Two of these hold a sealed acrylic tube, 114.3 mm in diameter, down on a buoy's deck over a foam band 18 mm wide that must be squeezed from 3 to 2 mm, so that the tube is held without cracking. From the deck's top the tube's axis is 61.65 mm up, and the saddle under the tube is 22 mm wide, 24 mm high and reaches 58.65 mm either side of the axis; the deck has 6.6 mm holes at 72 mm either side for M6 bolts with 18 mm washers, and its edges are at 83 mm. A hard knock lifts the tube with 50 N at each, outdoors on a lake. Yearly need: 40.

The squeeze should come from the part's size and not from how hard the bolts are turned. The band has an inner radius of 59.15 mm, 2 mm outside the tube, and straight legs down to feet that seat flat on the deck. The bolts then only hold the feet down.

I print it solid in PETG, lying on its edge. The layers follow the band all the way round, so the pull never tries to part them. A brim keeps the thin shape on the bed.

The band is 2.4 mm thick and 22 mm wide. Soft closed-cell foam squeezed by a third presses with about 0.05 MPa, which pulls each leg with 0.05 x 18 x 59.15 = 53 N all the time; a knock adds at most 25 N. A tight washer holds the foot down to within 2.65 mm of the leg's middle, so the leg's root, thinner than the foot, sees about 78 x 2.65/(22 x 2.4²/6) = 10 MPa in bending and 1.5 MPa in tension, against some 45 MPa for PETG. With slack bolts the lever grows to as much as 11.65 mm and the bending to 43 MPa, so the bolts must be kept tight.

The feet are 3 mm thick and end 81 mm from the axis, level with the washer's edge and inside the deck's. On the inside the washer clears the leg by 1.4 mm, which leaves room for a 1 mm radius at the root.

The part in CadQuery (millimetres):

```python
"""Strap."""

import cadquery as cq

M6_HOLE = 6.6
STRAP_W, STRAP_T, STRAP_FOOT_T, STRAP_BOLT_X, STRAP_END_X = 22, 2.4, 3, 72, 81
LINER_T = 3
LINER_SQUEEZE = 1
SADDLE_FLOOR = 2.5
TUBE_D = 114.3
CRADLE_R = TUBE_D / 2 + LINER_T - LINER_SQUEEZE
AXIS_H = SADDLE_FLOOR + CRADLE_R
STRAP_R = CRADLE_R + STRAP_T

strap = (
    cq.Workplane("XZ")
    .moveTo(STRAP_END_X, 0)
    .lineTo(STRAP_END_X, STRAP_FOOT_T)
    .lineTo(STRAP_R, STRAP_FOOT_T)
    .lineTo(STRAP_R, AXIS_H)
    .threePointArc((0, AXIS_H + STRAP_R), (-STRAP_R, AXIS_H))
    .lineTo(-STRAP_R, STRAP_FOOT_T)
    .lineTo(-STRAP_END_X, STRAP_FOOT_T)
    .lineTo(-STRAP_END_X, 0)
    .lineTo(-CRADLE_R, 0)
    .lineTo(-CRADLE_R, AXIS_H)
    .threePointArc((0, AXIS_H + CRADLE_R), (CRADLE_R, AXIS_H))
    .lineTo(CRADLE_R, 0)
    .close()
    .extrude(STRAP_W / 2, both=True)
    .faces("+Z")
    .edges("|Y")
    .fillet(1)
    .copyWorkplane(cq.Workplane("XY", origin=(0, 0, STRAP_FOOT_T)))
    .pushPoints([(-STRAP_BOLT_X, 0), (STRAP_BOLT_X, 0)])
    .hole(M6_HOLE)
)

result = strap
```
